Behind a robot joint's motor, a steel tube carries an encoder ring that must run true to its sensor within about 0.1 mm. The tube's far end is fixed; its near end needs a bearing, which is this part.

The tube's journal is 37.46 mm in diameter and turns at no more than 80° a second, half a turn each way. Around it stands an aluminium carrier, 4.76 mm thick, bored 42 mm. The rear face of the carrier has a recess 45.4 mm wide and 1 mm deep round the bore. A flat steel bracket is screwed across that face afterwards, so nothing may stand proud of it.

The load is a few newtons from the cables inside the tube. No grease, please: a circuit board is close by. 800 a year.

Slow, light and dry running suits acetal, and a ring this thin is quickly turned from rod.

The fits need care, because a plastic ring closes when it is pressed in. I make the outside 42.1 mm for the 42 mm bore and expect the inside to shrink by the same 0.1. So it is bored to 37.66, becomes 37.56 in place, and leaves 0.1 mm of play on the journal. More would let the encoder ring wander.

A 45 mm flange, 0.9 thick, drops into the carrier's recess and stops the bush from working through to the front. It lies 0.1 mm below the carrier's face, so the bracket sits flat on metal, yet keeps the bush from backing out. The total length is 4.66 mm, and the front edges have small chamfers to start the press and the tube.

The model, in build123d:

```python
"""Tube bush 50."""

from dataclasses import dataclass
from functools import cache
from math import cos, hypot, radians, sin
from build123d import *

PILOT_PLAY = 0.04
PLASTIC_PRESS = 0.1
CAP_HEAD = {3: 5.5, 4: 7, 5: 8.5, 6: 10, 8: 13, 10: 16, 12: 18, 14: 21}  # ISO 4762


@dataclass(frozen=True)
class Bolts:
    """A circle of screws, set half a step off the x axis, or in two rows about the y axis if they stand `crowded` degrees apart."""
    circle: float
    count: int
    d: int
    length: int
    crowded: float = 0

    @property
    def spots(self):
        if self.crowded:
            return tuple(polar(self.circle / 2, side + (k + 0.5 - self.count / 4) * self.crowded) for side in (90, 270) for k in range(self.count // 2))
        return tuple(polar(self.circle / 2, (k + 0.5) * 360 / self.count) for k in range(self.count))


GEAR_EFFICIENCY = 0.8
ROTOR_NUT_T = 6
SEAM_SEAL_SECTION = 2.5
BALL_BEARING_WIDTH = 7
MOTOR_BACK_WALL = 9.5
SENSOR_SPIGOT = 1.5
STANDOFF_LONG = 12
STANDOFF_SHORT = 8
BOARD_T = 1.6
CARRIER_T = 4.76
TUBE_STOP = 1.5
BUSH_FLANGE, BUSH_PLAY = (1.5, 1), 0.1


@dataclass(frozen=True)
class Rear:
    """Board, encoder rings, tube carrier and cable bracket behind a motor."""
    name: str
    board_d: float
    board_hole: float
    bush_seat: float
    standoff_circle: float
    ring_d: float
    pole_pairs: int  # of a ring's master track; its nonius track has one fewer
    bundle_room: float


LARGE = Rear("large", board_d=98, board_hole=42, bush_seat=42, standoff_circle=84, ring_d=65, pole_pairs=64, bundle_room=6.5)


class Drive:
    """One size of joint cartridge. z = 0 is the ledge that it sits on, and +z points to the output."""

    def __init__(self, **sizes):
        vars(self).update(sizes)
        self.case_d = self.bearing_d + 3
        self.skirt_bore = self.bearing_d + 2 * SEAM_SEAL_SECTION
        self.rated = round(self.motor_torque * self.ratio * GEAR_EFFICIENCY)  # the peak is the gear's
        self.bearing_top = self.case_t + self.bearing_w
        self.seam_seal = self.case_t + self.bearing_w / 2 - 1
        self.collar_d = self.case_bolts.circle - CAP_HEAD[self.case_bolts.d] - 1
        self.tie_bolts = Bolts(self.case_bolts.circle, 2, *self.tie_screw)
        self.hub_top = self.bearing_top + self.retainer_t + self.case_bolts.d
        self.hub_face = self.hub_top - SENSOR_SPIGOT
        self.output = self.hub_top + 1 + self.sensor_t
        self.spline_bottom = self.flex_face - self.gear_length
        self.spline_top = self.spline_bottom + self.spline_w
        self.shield_top = self.spline_bottom + 2.5
        self.wave_bottom = self.shield_top + 1
        self.shaft_tip = self.spline_top + ROTOR_NUT_T
        self.motor_face = self.spline_bottom - self.shield_t
        self.front_bearing = self.spline_bottom - 3.5 - BALL_BEARING_WIDTH
        self.stator_top = self.motor_face - 2.5
        self.stator_bottom = self.stator_top - self.stator_length
        self.motor_floor = self.stator_bottom - 1.5
        self.rear_bearing = self.motor_floor - BALL_BEARING_WIDTH
        self.motor_back = self.motor_floor - MOTOR_BACK_WALL
        self.lead_level = self.motor_floor - 2.5
        self.brake_back = self.motor_back - self.brake_w
        self.shaft_end = self.brake_back - 9
        self.board_level = self.brake_back - STANDOFF_LONG
        self.board_back = self.board_level - BOARD_T
        self.carrier_back = self.board_back - STANDOFF_SHORT - CARRIER_T
        self.tube_top, self.tube_end = self.hub_face - TUBE_STOP, self.carrier_back + 1.2
        self.flex_floor = self.flex_face - self.boss_t
        self.wave_seat, self.rotor_seat, self.tail_d = self.shaft_d - 2, self.shaft_d + 3, self.shaft_d - 1
        self.tail_flats, self.wave_flats = self.tail_d - 1.5, self.shaft_thread + 0.2
        self.wave_span = self.wave_bottom - 0.5, self.spline_top - 2 * self.shaft_pitch
        self.heads_bore = max(self.stator_bore + 2, self.ball_d + 7)
        self.tube_journal = self.tube_d - PILOT_PLAY
        self.gauge_radius = (self.sensor_ring + self.sensor_rim - 2) / 4


SIZE_50 = Drive(
    name="50", ratio=160, motor_torque=10, rpm=2200, amps=8.2, peak=1530, brake_torque=12, brake_amps=0.7, rear=LARGE,
    bearing_d=204, bearing_split=164, bearing_bore=140, bearing_w=25, case_t=8, pilot_d=174, retainer_t=4,
    land_d=150, seal_d=170, seal_w=8, nut_d=130, flex_face=24, gear_length=64, flex_d=127, boss_d=80, boss_t=8, clamp_d=83, clamp_t=5, clamp_edge=2.5,
    spline_d=170, spline_w=25, shield_t=5, motor_flange=8, motor_d=135, stator_d=126, stator_bore=80, stator_length=50,
    shaft_d=50, shaft_bore=40, shaft_thread=46, shaft_pitch=1, sleeve_d=55, shaft_seal_d=63, ball_bearing="6810", ball_d=65,
    plug="Mega-Fit 2x2", socket=(14, 15, 14), earth_angle=35, lead_angle=-90, brake_d=104, brake_w=25, tube_stock=38.1, tube_d=37.5, tube_bore=32,
    sensor_d=176, sensor_t=20, sensor_ring=114, sensor_rim=136, spoke=8, dowel=8, link_wall=14, ledge_depth=28,
    case_bolts=Bolts(190, 12, 8, 55), tie_screw=(5, 35), spline_bolts=Bolts(150, 12, 8, 50), flex_bolts=Bolts(60, 8, 14, 30),
    sensor_bolts=Bolts(94, 12, 10, 35), link_bolts=Bolts(156, 12, 10, 30), brake_bolts=Bolts(92, 3, 5, 25),
    grams=dict(outer=1850, inner=1100, spline=1650, flex=470, wave=950, stator=2650, rotor=735, brake=1090, disc=75, ball=52))


def polar(radius, angle):
    return radius * cos(radians(angle)), radius * sin(radians(angle))


def chamfered(outline):
    """(radius, z) points of a turned outline of (diameter, z) corners; a third number chamfers that corner."""
    points = []
    for k, (d, z, *edge) in enumerate(outline):
        for other in (outline[k - 1], outline[(k + 1) % len(outline)]) if edge else ():
            share = edge[0] / hypot((other[0] - d) / 2, other[1] - z)
            points.append(((d + (other[0] - d) * share) / 2, z + (other[1] - z) * share))
        if not edge:
            points.append((d / 2, z))
    return points


def half_section(outline):
    return Face(Wire.make_polygon([(r, 0, z) for r, z in chamfered(outline)]))


def drill(*patterns):
    """Cuts hole patterns in the part being built."""
    if patterns:
        add([cutter for holes in patterns for cutter in holes.cutters()], mode=Mode.SUBTRACT)


def turned(outline, holes=()):
    with BuildPart() as piece:
        revolve(half_section(outline), Axis.Z)
        drill(*holes)
    return piece.part


def tube_bush(s):
    """Keeps the output's encoder ring true to its head. Its bore closes by as much as it is pressed; its flange lies in the carrier's recess, under the steel bracket. The carrier's rear face is at z = s.carrier_back, and +z is the front."""
    bore, seat, d = s.tube_journal + BUSH_PLAY + PLASTIC_PRESS, s.rear.bush_seat + PLASTIC_PRESS, s.rear.bush_seat + 2 * BUSH_FLANGE[0]
    back, shoulder, front = s.carrier_back + 0.1, s.carrier_back + BUSH_FLANGE[1], s.carrier_back + CARRIER_T
    return [(bore, back), (d, back), (d, shoulder), (seat, shoulder), (seat, front, 0.3), (bore, front, 0.3)], []


@cache
def make_tube_bush(s):
    return turned(*tube_bush(s))


result = make_tube_bush(SIZE_50)
```
